When a mechanic opens a van's door on a lift, the door can strike the carriage or the post behind it. We want a guard on the carriage's front.

The carriage is a box 200 mm wide with 20 mm corner radii. Its 8 mm front wall stands 53 mm ahead of a post 340 mm wide. Heights count from the carriage's underside. A window 120 mm wide runs from 653 to 813 mm; it gives access to rope nuts and should be covered, but reachable with hand tools. Gussets end at 417 mm, and another cover starts at 955 mm.

Expect door edges, oil and wet clothing. Nothing hard may stand where a door can touch it. We need 1,200 a year.

A door edge needs something soft and thick, so the guard is a 15 mm nitrile-rubber sheet, 340 mm wide to cover the post as well as the box. It is 450 mm high and sits between the gussets and the upper cover, over the window. Natural rubber would swell and soften in oil; nitrile resists it, and at 60 Shore A it is still soft to a door edge.

Six M6 screws hold it, in two columns 144 mm apart. That puts them outside the window and still on the flat of the box. The rows are 184 mm apart. Each head sits in a 14 mm recess, 7 mm deep, so a 3.3 mm button head lies well below the surface, with 8 mm of rubber clamped under it.

Slanting grooves 8 mm wide and 2 mm deep pattern the face. The grooves and recesses come straight from a two-part press mould, which 1,200 a year can pay for.

The model, in FreeCAD:

```python
"""Door guard, moulded in nitrile rubber (NBR), 60 Shore A.

The origin is the middle of its back, 675 mm above the carriage's underside; y points up and z toward the door.
"""

import FreeCAD as App
import Part
from FreeCAD import Vector

SCREW_Y, GUARD_T, GUARD_SEAT, GUARD_Z, GUARD_PITCH = 72, 15, 8, 675, 184
SIDES = (1, -1)
GUARD_SCREWS = [(s * SCREW_Y, GUARD_Z + i * GUARD_PITCH) for s in SIDES for i in (-1, 0, 1)]

grooves = [
    Part.makeBox(600, 8, 2, Vector(-300, i * GUARD_PITCH / 4 - 4, GUARD_T - 2)).rotated(
        Vector(0, 0, 0), Vector(0, 0, 1), 45
    )
    for i in range(-5, 6)
]

holes = []
for y, z in GUARD_SCREWS:
    shank = Part.makeCylinder(3.3, GUARD_T, Vector(y, z - GUARD_Z, 0))
    head = Part.makeCylinder(7, GUARD_T - GUARD_SEAT, Vector(y, z - GUARD_Z, GUARD_SEAT))
    holes.append(shank.fuse(head))

guard = Part.makeBox(340, 450, GUARD_T, Vector(-170, -225, 0))
guard = guard.makeFillet(5, [e for e in guard.Edges if e.BoundBox.ZLength > 1])
guard = guard.cut(grooves).cut(holes).removeSplitter()

result = guard
Part.show(result)
```
